Each of a drone's six motors stands on a 3 mm nylon deck and is held by four M3 cap screws from below, at 45 degrees on a 25 mm circle; this piece lies under the deck and keeps their heads from sinking into the nylon as it warms. The motor's foot above is 38 mm across, with four notches of 7 mm radius centred 18.5 mm from the axis at 0, 90, 180 and 270 degrees. The deck has a 13.4 mm centre hole for the shaft's end and a 7 mm wire hole 15 mm from the axis at 180 degrees, and bosses limit the room to a radius of 30 mm; lift is up to 39 N, torque 0.85 N m, and we need 1,800 a year.

Nylon creeps under a small, highly loaded screw head, and then the screw goes slack. Four M3 heads bear on only about 59 mm². A metal plate with the outline of the motor's foot bears on about 650 mm², so the pressure falls to less than a tenth, and the deck is squeezed between two matching faces.

It is a 38 mm disc of 2 mm 6061, laser cut flat. The centre hole repeats the deck's 13.4 mm. The notches repeat the foot's, and one of them leaves the wire hole open. As all four are alike, the plate fits in any quarter turn and either way up. Between the centre hole and a notch 4.8 mm of metal remains, and as much outside each 3.4 mm screw hole.

The part in OpenSCAD (millimetres):

```openscad
// Motor plate. Under the pod's deck, it spreads the motor screws' pull over as much nylon as the motor's foot covers.

$fn = 96;

M3_CLEAR = 3.4;
POD_CENTRE_HOLE = 13.4;
MOTOR_PLATE_T = 2;
FOOT_D = 38;
FOOT_PCD = 25;
FOOT_NOTCH_R = 7;
FOOT_NOTCH_AT = 18.5;

module plate() {
    linear_extrude(MOTOR_PLATE_T)
        difference() {
            circle(d = FOOT_D);
            circle(d = POD_CENTRE_HOLE);
            for (a = [0 : 90 : 270]) {
                rotate(a) translate([FOOT_NOTCH_AT, 0]) circle(FOOT_NOTCH_R);
                rotate(a + 45) translate([FOOT_PCD / 2, 0]) circle(d = M3_CLEAR);
            }
        }
}

plate();
```
